A shop robot of 40 kg stands on four swivel casters. Each pair hangs from a 4 mm steel bridge plate, which has to sit exactly 36 mm above a 5 mm steel chassis plate. We need the piece that keeps the two apart at each of four points per bridge. At every point the chassis has an M6 thread and the bridge a 6.6 mm hole in line with it. The nearest point lies 54 mm from a caster's swivel axis, and the turning wheel sweeps a radius of 42 mm. At each bridge's outermost point a step sensor stands on the chassis, its side 9 mm from the screw's axis. The casters push the bridge up, away from the chassis, and a knock can put the whole weight, about 400 N, on one point, against the screw's clamping force. Indoors, dry; 480 a year.

What matters here is equal length: if the eight pieces differ, the four casters don't stand level. A plain tube does the job, faced at both ends to 36 mm on the lathe.

I take drawn 6061-T6 tube, 16 mm outside and 8 mm inside. Its radius of 8 mm stays 4 mm clear of the caster's sweep and 1 mm clear of the step sensor. The bore leaves 1 mm round the M6 screw, so the outermost piece can slide against the sensor: hold it toward the robot's middle while its screw is tightened. The ring has 151 mm² of section. A full M6 preload of about 9 kN gives 60 MPa, well within the alloy's yield. The 400 N knock pulls against that preload, so it only eases the tube. The piece needs no thread of its own, as the screw passes through into the chassis.

The part in OpenSCAD (millimetres):

```openscad
// Caster spacer.

$fn = 96;

RIM_Z = 28.6;
RIM_WALL = 2.4;
CHASSIS_T = 5;
CHASSIS_Z = RIM_Z + RIM_WALL;
CHASSIS_TOP = CHASSIS_Z + CHASSIS_T;
CASTER_H = 72;
SPACER_D = 16;
SPACER_BORE = 8;

eps = 0.01;

length = CASTER_H - CHASSIS_TOP;

difference() {
    cylinder(d = SPACER_D, h = length);
    translate([0, 0, -eps])
        cylinder(d = SPACER_BORE, h = length + 2 * eps);
}
```
